This lid closes a server power supply that slides under the ceiling of a metal bay. Positions in mm: x from the handle end, y from the near wall's outside, z from the underside.
- Case 200 long, 68 wide; lid's top at z 79.
- Near wall, 1 thick: lip z 77 to 78, 5 wide, from x 22 to 192, with 12 mm gaps from x 28, 93.5 and 159. By the handle the wall runs straight up to z 78; past x 192 it stops at z 74.7.
- Far wall: inner face y 67; M3 screws come through it at x/z 14/71.5 and 170/71.5.
- End panels: tops z 77.5; flanges on the far side end at z 66.4. The fan panel's outer face is x 196.5, its air openings below z 72.
- Bay key: 6 wide, near y 33.5, down to z 76.5, forward to x 188.5.
- Spring contact strip underneath: five domes 11.4 x 7.4 at x 33, y 12.8 to 59.2; 2 mm rivets at x/y 14.3/18.6, 14.3/53.4, 54/12.8, 54/36, 54/59.2.
- Removable for repair; 200,000 a year.

Two screws on one side are enough if the other side hooks in. Three hooks, 6.5 mm long with 4 mm toes, drop through the lip's gaps and slide 5 mm toward the handle; the toes' corners are chamfered 1 mm to find their way under.

On the far side a skirt runs down inside the wall to z 66.5, 0.1 mm above the panels' flanges. They carry it, so the top clears the panels by 0.5 mm and slides freely. A 1 mm sheet gives an M3 screw only two turns of thread, so the skirt has 4.2 mm holes for clinch nuts.

The material is 1 mm galvanised DX51D from a progressive die, with a relief at each bend. A notch 8 mm wide from x 187 passes the key. It splits the end fold, which stops at z 72 and so leaves the fan's openings free. Windows of 14.6 x 8.6 mm let the contact domes through, and countersunk rivets keep the top flush.

CAD program (FreeCAD, mm):

```python
"""Cover."""

import math

import FreeCAD as App
import Part
from FreeCAD import Vector

L, W, H = 200, 68, 79
T, BEND_R = 1, 1
SKIRT_Z = 66.5
LIP_X = (22, 192)
HOOK_X = [28 + 65.5 * i for i in range(3)]
NOTCH_L, HOOK_L, HOOK_Z, HOOK_Y, RELIEF = 12, 6.5, 72.5, 1.2, 2
TOE_L = 4
TOE_Z = 76.3
TOE_LEAD = 1
CORNER_X, CORNER_Z = 193.5, 75
FOLD_X, FOLD_W, FOLD_Z = 198.5, 44, 72
KEY_X, KEY_Y, KEY_W = 187, 33.5, 8  # keying notch
COVER_SLOT = (4, 43.5, 1.5, 7.5)
FINGERS = 5
FINGER_PITCH = 11.6
WINDOW_X, WINDOW = 32.3, (14.6, 8.6)
STRIP_RIVETS = [(14.3, y * FINGER_PITCH) for y in (-1.5, 1.5)] + [(54, y * FINGER_PITCH) for y in (-2, 0, 2)]
STRIP_Y = 36
RIVET_HOLE = 2.1
RIVET_HEAD = 3.5
CLINCH_HOLE = 4.2
COVER_SCREWS = [(14, 71.5), (170, 71.5)]

X, Y = Vector(1, 0, 0), Vector(0, 1, 0)


def block(x, y, z):
    """A box between the limits x, y and z."""
    return Part.makeBox(x[1] - x[0], y[1] - y[0], z[1] - z[0], Vector(x[0], y[0], z[0]))


def rounded_block(x, y, z, radius=0.5):
    """A block with its upright edges rounded."""
    box = block(x, y, z)
    return box.makeFillet(radius, [e for e in box.Edges if e.BoundBox.ZLength > T / 2])


def about(middle, size):
    return middle - size / 2, middle + size / 2


def folded(across, start, face, bottom):
    """The section of a sheet that runs level from start and folds down, with its outside at face."""
    side = 1 if face > start else -1
    bend = face - side * (T + BEND_R)
    inside = face - side * T
    bend_z = H - T - BEND_R

    def point(u, z):
        return across * u + Vector(0, 0, z)

    def middle(radius):
        d = radius * math.sqrt(0.5)
        return point(bend + side * d, bend_z + d)

    edges = [
        Part.LineSegment(point(start, H), point(bend, H)),
        Part.Arc(point(bend, H), middle(T + BEND_R), point(face, bend_z)),
        Part.LineSegment(point(face, bend_z), point(face, bottom)),
        Part.LineSegment(point(face, bottom), point(inside, bottom)),
        Part.LineSegment(point(inside, bottom), point(inside, bend_z)),
        Part.Arc(point(inside, bend_z), middle(BEND_R), point(bend, H - T)),
        Part.LineSegment(point(bend, H - T), point(start, H - T)),
        Part.LineSegment(point(start, H - T), point(start, H)),
    ]
    return Part.Face(Part.Wire([e.toShape() for e in edges]))


root = HOOK_Y + T + BEND_R + 0.5
cover = folded(Y, 0, W - T, SKIRT_Z).extrude(X * L)

# outline: the edge along the lip, and a relief at each bend
outline = [((LIP_X[0], CORNER_X), (0, T))]
for x in HOOK_X:
    outline += [
        ((x - TOE_L - T, x), (0, 1.7)),
        ((x - RELIEF, x + HOOK_L + T), (0, root)),
        ((x, x + NOTCH_L + 0.5), (root - 1.2, root)),
    ]
outline += [
    ((LIP_X[1], L), (0, T + BEND_R + 0.5)),
    ((0, RELIEF), (W - 2 * T - BEND_R, W)),
    ((FOLD_X - T - BEND_R - 0.5, L), about(W / 2, FOLD_W + 2 * T)),
]
for u, v in outline:
    cover = cover.cut(block(u, v, (SKIRT_Z, H)))
x, y, l, w = COVER_SLOT
cover = cover.cut(rounded_block(about(x, l), about(y, w), (SKIRT_Z, H)))

for x in HOOK_X:
    hook = folded(Y, root, HOOK_Y, HOOK_Z).extrude(X * (HOOK_L - 0.3)).translated(X * (x + 0.3))
    toe = block((x - TOE_L, x + HOOK_L), (HOOK_Y, HOOK_Y + T), (HOOK_Z, TOE_Z))
    tip = [e for e in toe.Edges if e.BoundBox.YLength > T / 2 and e.BoundBox.XMax < x - TOE_L / 2]
    toe = toe.makeChamfer(TOE_LEAD, tip)
    cover = cover.fuse(hook).fuse(toe)

corner = folded(Y, T + BEND_R + 0.5, 0, CORNER_Z).extrude(X * (L - CORNER_X)).translated(X * CORNER_X)
fold = folded(X, FOLD_X - T - BEND_R - 0.5, FOLD_X, FOLD_Z).extrude(Y * FOLD_W).translated(Y * ((W - FOLD_W) / 2))
key = rounded_block((KEY_X, L + T), about(KEY_Y, KEY_W), (FOLD_Z, H))
cover = cover.fuse(corner).fuse(fold).removeSplitter().cut(key)

for i in range(FINGERS):
    y = STRIP_Y + (i - (FINGERS - 1) / 2) * FINGER_PITCH
    cover = cover.cut(rounded_block(about(WINDOW_X, WINDOW[0]), about(y, WINDOW[1]), (H - T, H)))

for x, y in STRIP_RIVETS:
    hole = Part.makeCylinder(RIVET_HOLE / 2, T, Vector(x, STRIP_Y + y, H - T))
    head = Part.makeCone(0, RIVET_HEAD / 2, RIVET_HEAD / 2, Vector(x, STRIP_Y + y, H - RIVET_HEAD / 2))
    cover = cover.cut(hole).cut(head)

# Holes for clinch nuts, in a sheet that lies just inside the case wall.
for x, z in COVER_SCREWS:
    cover = cover.cut(Part.makeCylinder(CLINCH_HOLE / 2, 2 * T, Vector(x, W, z), -Y))

result = cover.removeSplitter()
Part.show(result)
```
